Datum: the pulley's rear face; distances run forward.
- A hollow shaft that turns a gripping head at 300 rpm, while a 12 mm push rod slides through it.
- Pulley: 20 mm bore, 0 to 21 mm, two M5 set screws at 90°.
- Lock nut M25 × 1.5 at 28 to 35 mm, with a tab washer keyed 4.8 mm wide. It clamps the inner rings forward.
- Bearings: 25 mm bore, at 49 to 61 and 102 to 114 mm; inner rings 32 mm outside.
- Push rod bushes: 14 mm outside, 15 mm long, one at each end.
- Head: 52 mm recess, its floor at 127.5 mm. Three M5 screws on a 42 mm circle enter 7 mm. A 4 mm dowel on that circle, midway between two screws, stands out 6 mm and sets the angle only.
- Loads: 5 N m, 420 N belt pull, 739 N thrust.
- 500 a year.

I make shaft and head flange in one piece, turned from 42CrMo4, so that the flange runs true with the ground journals. Black finish keeps the fits.

All bearings go on from the rear, so the diameters rise forward: 20 mm under the pulley, M25 thread, 25 mm journals, then a 30 mm shoulder ahead of the front bearing. Between the journals the shaft drops to 24.6 mm, which saves grinding and eases the front bearing's way.

The flange is 8 mm thick and 51.97 mm across, and it alone centres the head. The dowel's slot is radial, so it can't fight that fit, and 7 mm deep, so it stays blind.

The bore is 12.5 mm, clear of the push rod, with 14 mm bush seats at the ends. At the thread's relief, 22.7 mm across, the belt bends the shaft with 420 × 30.5 = 12.8 N m, about 12 MPa. Two flats take the pulley's screws, and a 5.2 mm keyway the washer.

The part in FreeCAD (millimetres):

```python
"""Spindle."""

import FreeCAD as App
import Part
from FreeCAD import Vector

EDGE = 0.5  # broken edges and lead-ins
LEAD_IN = 0.3  # at the mouth of the dowel's slot
SLIP = 0.03  # play of a pilot in its seat
RELIEF = 3  # width of a thread's relief groove
RELIEF_DROP = 2.3  # how much smaller its diameter is than the thread's
PLATE_T = 15
CAGE_L = 133
PUSH_BUSH_D, PUSH_BUSH_L = 14, 15
HOUSING_X, HOUSING_L = PLATE_T + CAGE_L, 75
MAIN_BEARING = (25, 32, 47, 12)  # 6005
REAR_BEARING_DEEP = 9
FRONT_BEARING_DEEP = 1
SPACER_L = HOUSING_L - FRONT_BEARING_DEEP - REAR_BEARING_DEEP - 2 * MAIN_BEARING[3]
SHOULDER_D = 30
REAR_BEARING_X = HOUSING_X + REAR_BEARING_DEEP
FRONT_BEARING_X = REAR_BEARING_X + MAIN_BEARING[3] + SPACER_L
PULLEY_X = 108
PULLEY_L = 21
PULLEY_BORE = 20
PULLEY_SCREW_TURNS = (0, -90)
HEAD_GAP = 0.5  # to the housing's nose
HEAD_X = HOUSING_X + HOUSING_L + HEAD_GAP
HEAD_TURN = 152  # where the first finger stands
SPIGOT_D, SPIGOT_DEEP = 52, 12
HEAD_PCD = 42
HEAD_SCREW = 5
HEAD_SCREW_TURN = 60  # from the first finger, under which the dowel stands
DOWEL_SLOT_L, DOWEL_SLOT_DEEP = 5.5, 7  # a blind radial slot in the spindle: the spigot alone centres the head, and the dowel only clocks it
PIN_RUN_D = 4.05
SPINDLE_TURN = 147  # where the first set screw of the pulley stands
SPINDLE_THREAD, SPINDLE_THREAD_L = 25, 17
SPINDLE_BORE, SPINDLE_WAIST_D, SPINDLE_FLANGE_T = 12.5, 24.6, 8
SPINDLE_L = HEAD_X + SPIGOT_DEEP - PULLEY_X
SPINDLE_SHOULDER = FRONT_BEARING_X + MAIN_BEARING[3] - PULLEY_X
SPINDLE_FLAT_R, SPINDLE_FLAT_L = 9.5, 10
KEYWAY_W, KEYWAY_R = 5.2, 10.3
FINGERS = 3

X, Y, Z = Vector(1, 0, 0), Vector(0, 1, 0), Vector(0, 0, 1)
ORIGIN = Vector(0, 0, 0)


def broken(corners):
    """An outline of (diameter, z) corners, in which a third number chamfers that corner."""
    points = []
    for k, (d, z, *size) in enumerate(corners):
        if not size:
            points.append((d, z))
            continue
        for other in (corners[k - 1], corners[k + 1]):
            way = Vector((other[0] - d) / 2, other[1] - z, 0)
            way.normalize()
            points.append((d + 2 * way.x * size[0], z + way.y * size[0]))
    return points


def half_section(outside, inside):
    """Half the section of a turned piece. Both outlines are (diameter, z) corners from the rear face to the front face."""
    corners = [*outside, *inside[::-1]]
    points = broken([corners[-1][:2], *corners, corners[0][:2]])[1:-1]
    outline = [Vector(d / 2, 0, z) for d, z in points]
    return Part.Face(Part.makePolygon(outline + [outline[0]]))


def relief(thread, start):
    """The ring that a thread's relief groove takes away."""
    at = Vector(0, 0, start)
    ring = Part.makeCylinder((thread + 1) / 2, RELIEF, at)
    return ring.cut(Part.makeCylinder((thread - RELIEF_DROP) / 2, RELIEF, at))


def bolt_circle(first_finger=0):
    """The centres of the head's screws."""
    turns = [first_finger + HEAD_SCREW_TURN + k * 360 / FINGERS for k in range(FINGERS)]
    return [App.Rotation(Z, turn).multVec(Vector(HEAD_PCD / 2, 0, 0)) for turn in turns]


def slot(centres, width, depth):
    """A round-ended slot along x, centred on the origin and rising to depth."""
    c, r = centres / 2, width / 2
    outline = Part.Wire([
        Part.LineSegment(Vector(-c, -r, 0), Vector(c, -r, 0)).toShape(),
        Part.Arc(Vector(c, -r, 0), Vector(c + r, 0, 0), Vector(c, r, 0)).toShape(),
        Part.LineSegment(Vector(c, r, 0), Vector(-c, r, 0)).toShape(),
        Part.Arc(Vector(-c, r, 0), Vector(-c - r, 0, 0), Vector(-c, -r, 0)).toShape(),
    ])
    return Part.Face(outline).extrude(Vector(0, 0, depth))


SPINDLE_FLANGE_AT = SPINDLE_L - SPINDLE_FLANGE_T
SPINDLE_RELIEF_AT = PULLEY_L + SPINDLE_THREAD_L
WAIST = (REAR_BEARING_X + MAIN_BEARING[3] + 1 - PULLEY_X, FRONT_BEARING_X - 1 - PULLEY_X)
SPINDLE_OUTSIDE = [(PULLEY_BORE - SLIP, 0, EDGE), (PULLEY_BORE - SLIP, PULLEY_L), (SPINDLE_THREAD, PULLEY_L, 1),
                   (MAIN_BEARING[0], WAIST[0]), (SPINDLE_WAIST_D, WAIST[0] + 1), (SPINDLE_WAIST_D, WAIST[1] - 1), (MAIN_BEARING[0], WAIST[1]),
                   (MAIN_BEARING[0], SPINDLE_SHOULDER), (SHOULDER_D, SPINDLE_SHOULDER, 0.3), (SHOULDER_D, SPINDLE_FLANGE_AT),
                   (SPIGOT_D - SLIP, SPINDLE_FLANGE_AT, 0.3), (SPIGOT_D - SLIP, SPINDLE_L, 0.8)]
SPINDLE_INSIDE = [(PUSH_BUSH_D, 0, EDGE), (PUSH_BUSH_D, PUSH_BUSH_L), (SPINDLE_BORE, PUSH_BUSH_L),
                  (SPINDLE_BORE, SPINDLE_L - PUSH_BUSH_L), (PUSH_BUSH_D, SPINDLE_L - PUSH_BUSH_L), (PUSH_BUSH_D, SPINDLE_L, EDGE)]
DOWEL_TURN = HEAD_TURN - SPINDLE_TURN

spindle = half_section(SPINDLE_OUTSIDE, SPINDLE_INSIDE).revolve(ORIGIN, Z, 360)
spindle = spindle.cut(relief(SPINDLE_THREAD, SPINDLE_RELIEF_AT))

for turn in PULLEY_SCREW_TURNS:
    flat = Part.makeBox(PULLEY_BORE, PULLEY_BORE, SPINDLE_FLAT_L,
                        Vector(SPINDLE_FLAT_R, -PULLEY_BORE / 2, (PULLEY_L - SPINDLE_FLAT_L) / 2))
    spindle = spindle.cut(flat.rotated(ORIGIN, Z, turn))

# for the key of the tab washer
keyway = slot(SPINDLE_THREAD_L, KEYWAY_W, SPINDLE_THREAD)
keyway.Placement = App.Placement(Vector(-KEYWAY_R, 0, (PULLEY_L + SPINDLE_RELIEF_AT) / 2), App.Rotation(Y, -90))
spindle = spindle.cut(keyway)

for centre in bolt_circle(DOWEL_TURN):
    spindle = spindle.cut(Part.makeCylinder(HEAD_SCREW / 2, SPINDLE_FLANGE_T, centre + Vector(0, 0, SPINDLE_FLANGE_AT)))

# for the head's dowel
dowel_turn = App.Rotation(Z, DOWEL_TURN)
dowel_mouth = dowel_turn.multVec(Vector(HEAD_PCD / 2, 0, SPINDLE_L))
dowel_slot = slot(DOWEL_SLOT_L - PIN_RUN_D, PIN_RUN_D, DOWEL_SLOT_DEEP)
dowel_slot.Placement = App.Placement(dowel_mouth - Vector(0, 0, DOWEL_SLOT_DEEP), dowel_turn)
spindle = spindle.cut(dowel_slot)
mouth_edges = [e for e in spindle.Edges if (e.CenterOfMass - dowel_mouth).Length < DOWEL_SLOT_L / 2]
spindle = spindle.makeChamfer(LEAD_IN, mouth_edges)

result = spindle
Part.show(result)
```
